A drone's control board carries its motion sensor, so rotor shake of about 283 Hz has to be softened on the way to it. The board weighs about 11 g and hangs on four M2 screws. This piece sits between board and screw, four to a drone, 4,000 a year.

- Board: 1.6 mm thick, with 3.2 mm holes.
- Each screw carries two nuts, 4 mm across flats, with 5.4 mm between their faces. The board lies midway between them.
- Nothing hard may touch the board, sideways or endways.
- In bursts of full throttle the board may pass 100 °C.

Heat decides the material: silicone stays soft well above 100 °C, where natural rubber would age. The rotors' shake decides its hardness, 10 Shore A (0.4 N/mm²). The shape is a ring with a groove, pressed in a mould.

The groove is 1.6 mm wide on a 3.2 mm neck, so it fills the board's hole without play. The bore is 2.04 mm, close on the M2 screw, only in a lip 0.8 mm high at each end. Between the lips it is 2.6 mm and stands 0.3 mm clear of the screw. At 2.04 mm all the way through, the shake would cross from screw to board through 0.58 mm of silicone, the stiffest way there is. With the wide bore the collars give sideways in shear: 11.3 mm² over the 1.4 mm between lip and board, at a third of 0.4 N/mm², makes 1.1 N/mm each, so on eight collars the board sways at about 140 Hz. The neck's wall is left 0.3 mm thick and tears easily, so the piece is drawn into the board by the end of its leading collar.

Each collar is 4.6 mm across and 2.2 mm high, and reaches 0.7 mm past the hole's edge all round. Free height is 6 mm. Between nuts 5.4 mm apart it is squeezed 0.6 mm, so the board stays seated when the aircraft is thrown about, up to about 35 times its own weight. The outer ends taper by 0.4 mm, which helps a collar through the hole. Softening begins only when the board's bounce is below 200 Hz. In silicone of 30 Shore A (1.1 N/mm²), each collar's 8.6 mm² over the board would give 4.3 N/mm, and on eight collars the 11 g board would bounce at about 280 Hz, right at the rotors' 283 Hz. At 10 Shore A a collar gives 1.6 N/mm, which brings the bounce to about 170 Hz and lets a little over half the shake through. The sum leaves out the squeeze, which stiffens the collars, and their tapered ends, which soften them, so the softening itself is still to be measured.

CAD program (FreeCAD, mm):

```python
"""Board grommet, in silicone of 10 Shore A."""

import FreeCAD as App
import Part
from FreeCAD import Vector

BOARD_T = 1.6
BOARD_HOLE = 3.2
GROMMET_D, GROMMET_H, GROMMET_BORE = 4.6, 6, 2.04
RELIEF_BORE, LIP_H = 2.6, 0.8  # between its two lips the bore stands clear of the screw


def section(points):
    """A half section (radius, height), ready to revolve about z."""
    corners = [Vector(x, 0, z) for x, z in points]
    return Part.Face(Part.makePolygon(corners + corners[:1]))


low, high, r, bore, relief = (GROMMET_H - BOARD_T) / 2, (GROMMET_H + BOARD_T) / 2, GROMMET_D / 2, GROMMET_BORE / 2, RELIEF_BORE / 2
grommet = section([(bore, 0), (r - 0.4, 0), (r, 0.8), (r, low), (BOARD_HOLE / 2, low), (BOARD_HOLE / 2, high),
                   (r, high), (r, GROMMET_H - 0.8), (r - 0.4, GROMMET_H), (bore, GROMMET_H),
                   (bore, GROMMET_H - LIP_H), (relief, GROMMET_H - LIP_H), (relief, LIP_H), (bore, LIP_H)]
                  ).revolve(Vector(0, 0, 0), Vector(0, 0, 1), 360)

result = grommet
Part.show(result)
```
